A robot's wrist camera looks out of a plastic hood whose front needs a cover, 1,000 a year, in paint mist. Measured from the lens axis, with x away from the wrist, the hood has a rebate 1.5 mm deep with a 2.5 mm ledge. Its outline is a full-cornered oval of 52.6 × 60.6 mm centred at x = −2 mm, cut back by two circles of 15.3 mm radius at x = −28, y = ±29 mm. The lens barrel, 17 mm across, ends 0.5 mm below the hood's front, and a glass window of 19 × 1 mm goes over it. A black filter, 6 mm across and 1.5 mm thick, sits at x = 9, y = 23 mm. LEDs round the lens, 9 mm behind the cover, must light the work evenly through it. Two hood screws lie underneath, in 6.2 mm counterbores that cut through the ledge at x = 19, y = ±17 mm, each with a rim 1.6 mm wide round its inner side, level with the ledge, so the cover has to come off.

The cover is also the lamp's diffuser, so I mould it in opal acrylic: it spreads the light of LEDs only 9 mm behind it. At 1.5 mm thick it fills the rebate, and stands proud of the hood by the thickness of its tape. Bare, though, it doesn't stand paint mist: solvents craze acrylic, and even water-borne paint carries some. Before glass and filter go in, each moulding must be annealed and given a siloxane hard coat all over, and a coated one must first be tried with the paint in use. It is wiped with soapy water, never with thinner.

The outline stands 0.15 mm inside the rebate's foot, scooped corners included. It is held on the ledge by sealing tape that can be peeled when the screws must be reached. With only 0.15 mm round its foot, a plain edge would let no blade under the cover to start the peeling. So the middle of its edge away from the wrist has a notch 8 mm wide and 1 mm deep, where a thin blade slants in; it leaves 1.35 mm of tape behind it. Its inner corners are rounded, as acrylic cracks from sharp ones. Outside the two counterbores the tape has only 0.5 mm of ledge, so it must also pass round their inner sides, on the 1.6 mm rims, and those screws must seal themselves. I ask the hood's designer for M3 × 6 sealing screws there, with the ring set in the head: their 3 mm heads end 0.3 mm below the ledge, which leaves no room for sealing washers.

The lens reaches into a 17.6 mm hole, with 0.3 mm round the barrel. The 19 mm glass rests on the 0.7 mm of face left round that hole. A raised bezel, 1.5 mm wide and 1 mm high, surrounds it, level with the glass, and protects its edge. The filter is bonded into a plain hole of 6.1 mm. The bezel is why I mould the part: a cut sheet would need a second ring glued on.

The model, in CadQuery:

```python
"""Camera face. The lens axis stands at x = 79, y = 0; the hood's front is at z = 108."""

import math
import cadquery as cq

GLUE = 0.03                 # a side
END_L = 44
POD_X = 77
POD_HALF = (30, 34)
POD_FRONT = 108
POD_TAPER = 0.035
POD_FULL = 3.2
SCOOP, SCOOP_R = (51, 29), 12.5
LENS_X = 79
LENS_D = 17
FACE_T = 1.5
GLASS_D = 19
GLASS_T = 1
BEZEL_W = 1.5
PANE_D = 6
PANE_AT = (LENS_X + 9, 23)
PEEL_NOTCH = (1, 8)         # depth and width; a blade starts the peeling here
END_DRAFT = 0.02


def pod_section(z, inset=0.0):
    a, b = (h - inset for h in POD_HALF)
    points = []
    for t in map(math.radians, range(180, 540, 15)):
        reach = (abs(math.cos(t)) ** POD_FULL + abs(math.sin(t)) ** POD_FULL) ** (-1 / POD_FULL)
        points.append(cq.Vector(POD_X + a * reach * math.cos(t), b * reach * math.sin(t), z))
    return cq.Wire.assembleEdges([cq.Edge.makeSpline(points, periodic=True, parameters=list(range(25)))])


def pod_scoop(inset, side):
    far = POD_FRONT + 5
    r = SCOOP_R + inset
    return (
        cq.Workplane("XZ", origin=(SCOOP[0], side * SCOOP[1], 0))
        .polyline([(0, END_L), (-r, END_L), (-r - END_DRAFT * (far - END_L), far), (0, far)])
        .close()
        .revolve(360, (0, 0), (0, 1))
    )


def pod_nose(inset, z0, z1):
    """The camera's hood, or with inset its inside; two scoops cut back its corners."""
    sections = [pod_section(z, inset + POD_TAPER * (z - END_L)) for z in (z0, z1)]
    nose = cq.Workplane(obj=cq.Solid.makeLoft(sections))
    return nose.cut(pod_scoop(inset, 1)).cut(pod_scoop(inset, -1))


bezel = GLASS_D / 2 + 2 * GLUE
edge = POD_X + POD_HALF[0] - 1.65 - POD_TAPER * (POD_FRONT - FACE_T - END_L)        # of the foot, away from the wrist

rim = (
    cq.Workplane("XY", origin=(LENS_X, 0, POD_FRONT))
    .circle(bezel + BEZEL_W)
    .extrude(GLASS_T)
    .faces(">Z")
    .edges()
    .chamfer(0.4)
    .faces(">Z")
    .workplane()
    .hole(2 * bezel)
)
notch = (
    cq.Workplane("XY", origin=(edge, 0, POD_FRONT))
    .box(2 * PEEL_NOTCH[0], PEEL_NOTCH[1], 4 * FACE_T)
    .edges("|Z")
    .fillet(0.5)
)

face = (
    pod_nose(1.65, POD_FRONT - FACE_T, POD_FRONT)
    .union(rim)
    .copyWorkplane(cq.Workplane("XY", origin=(0, 0, POD_FRONT)))
    .pushPoints([(LENS_X, 0)])
    .hole(LENS_D + 2 * 0.3)
    .pushPoints([PANE_AT])
    .hole(PANE_D + 4 * GLUE)         # for a dark pane
    .cut(notch)
)

result = face
```
